This panel closes the oval opening, 251 × 75 mm, in the back of a robot's 2 mm brushed stainless shell and carries the operator's controls, flush with the shell. Seen from outside and measured from its centre, M5 threads lie behind it at x ±63, y ±30; it must hold an emergency stop in a collar with a 58 mm barrel and 64 mm flange, an 18 mm range sensor looking straight back, a 24 mm charging socket and three 16 mm push buttons, for power, brake release and reset. Hands press the controls daily indoors, and 400 panels are needed a year.

I cut the panel from the shell's own material, 2 mm brushed 304, so the surfaces match and sit level. It is 250 × 74 mm, with an even 0.5 mm gap round it. Every feature is a through hole, so the laser makes the whole part in one pass.

The stop goes alone at the right end, at x 87, where a hand finds it without touching a button. Its 58.4 mm hole leaves 7.8 mm of sheet above and below. The range sensor takes the centre.

The charging socket sits at the far end, at x −92, so its cable hangs clear of the stop. Power and brake release stand one above the other at x −42, 30 mm apart. Reset is on the other side of the sensor, at x 35. Each barrel has 0.4 mm of play in its hole, and four 5.5 mm holes take the M5 screws.

The model, in CadQuery:

```python
"""Rear panel."""

import cadquery as cq

SIDES = (-1, 1)
SHELL_T = 2


def four(x, y):
    return [(sx * x, sy * y) for sy in SIDES for sx in SIDES]


CLEARANCE = {3: 3.4, 4: 4.5, 5: 5.5, 6: 6.6, 8: 9}  # ISO 273, medium
PANEL_L = 250
PANEL_H = 74
PANEL_SCREWS = four(63, 30)
STOP_X = 87
COLLAR_BARREL = 58
RANGER_D, BUTTON_D, CHARGE_SOCKET_D, CHARGE_SOCKET_X = 18, 16, 24, -92
BUTTONS = {"power": (-42, 15), "release": (-42, -15), "reset": (35, 0)}


def panel_blank():
    return (
        cq.Workplane("XY")
        .slot2D(PANEL_L, PANEL_H)
        .extrude(-SHELL_T)
        .pushPoints(PANEL_SCREWS)
        .circle(CLEARANCE[5] / 2)
        .cutThruAll()
        .pushPoints([(STOP_X, 0)])
        .circle((COLLAR_BARREL + 0.4) / 2)
        .cutThruAll()
    )


panel = panel_blank()
for x, d in ((0, RANGER_D), (CHARGE_SOCKET_X, CHARGE_SOCKET_D)):
    panel = panel.pushPoints([(x, 0)]).circle((d + 0.4) / 2).cutThruAll()
panel = (
    panel.pushPoints(list(BUTTONS.values()))
    .circle((BUTTON_D + 0.4) / 2)
    .cutThruAll()
)

result = panel
```
